- Keeps rotor vibration away from the motion sensor on a drone's control board. The rotors turn at up to 45,000 rpm.
- Datum: the board's lower face.
- Board: 1.6 mm thick, with a 3.5 mm hole at each of its four fixings.
- Below, the video transmitter's top lies 4.0 mm under the datum. Above, the motor plate lies 6.0 mm over it.
- A metal tube, 2.4 mm outside and 10 mm long, spans that space and takes the screw's clamping force. It must not touch the board.
- The part goes onto the board first, by hand; the tube follows.
- The board warms up in flight.
- Needed: four per aircraft, 40,000 a year.

The tube takes the clamping, so this part only has to carry a light board softly. Silicone stays soft when the board is warm, and it strips out of a simple press mould in spite of its groove.

The groove matches the board: 3.5 mm across and 1.6 mm long. That puts 0.55 mm of rubber between tube and board all round. Collars of 4.6 mm on both sides overlap the hole's edge by 0.55 mm. That is enough to hold, and little enough to go through by hand while the bore is still empty. It must be pulled by a tapered end, not pushed: a collar has 12.1 mm² of rubber and the hole only 9.6 mm², so the rubber has to stretch by at least a quarter, which silicone does easily.

Below and above the collars the body runs on to the transmitter and the plate, 10 mm in all. So the board is also held upright by rubber at both ends and can't knock against either neighbour. The body tapers to 4.0 mm at both ends. The bore is 2.4 mm, so it sits on the tube without play.

The part in CadQuery (millimetres):

```python
"""Board grommet. Its axis is z, upward; the board's lower face, the datum, lies at z = 28.5."""

import cadquery as cq

PLATE_Z = 34.5
VIDEO, VIDEO_Z = (32.5, 30.5, 14.5), 10
BOARD_T = 1.6
BOARD_Z = 28.5
BOARD_HOLE = 3.5
GROMMET_D = 4.6
STACK_SPACER = (1.7, 2.4)  # bore and outside of the tube in each grommet, on which the stack screws tighten


def turned(profile):
    """A solid of revolution about z from its (radius, z) corners."""
    return cq.Workplane("XZ").polyline(profile).close().revolve(360, (0, 0), (0, 1))


foot, r, bore = VIDEO_Z + VIDEO[2], GROMMET_D / 2, STACK_SPACER[1] / 2
grommet = turned(
    [
        (bore, foot),
        (r - 0.3, foot),
        (r, BOARD_Z - 1),
        (r, BOARD_Z),
        (BOARD_HOLE / 2, BOARD_Z),
        (BOARD_HOLE / 2, BOARD_Z + BOARD_T),
        (r, BOARD_Z + BOARD_T),
        (r, BOARD_Z + BOARD_T + 0.8),
        (r - 0.3, PLATE_Z),
        (bore, PLATE_Z),
    ]
)

result = grommet
```
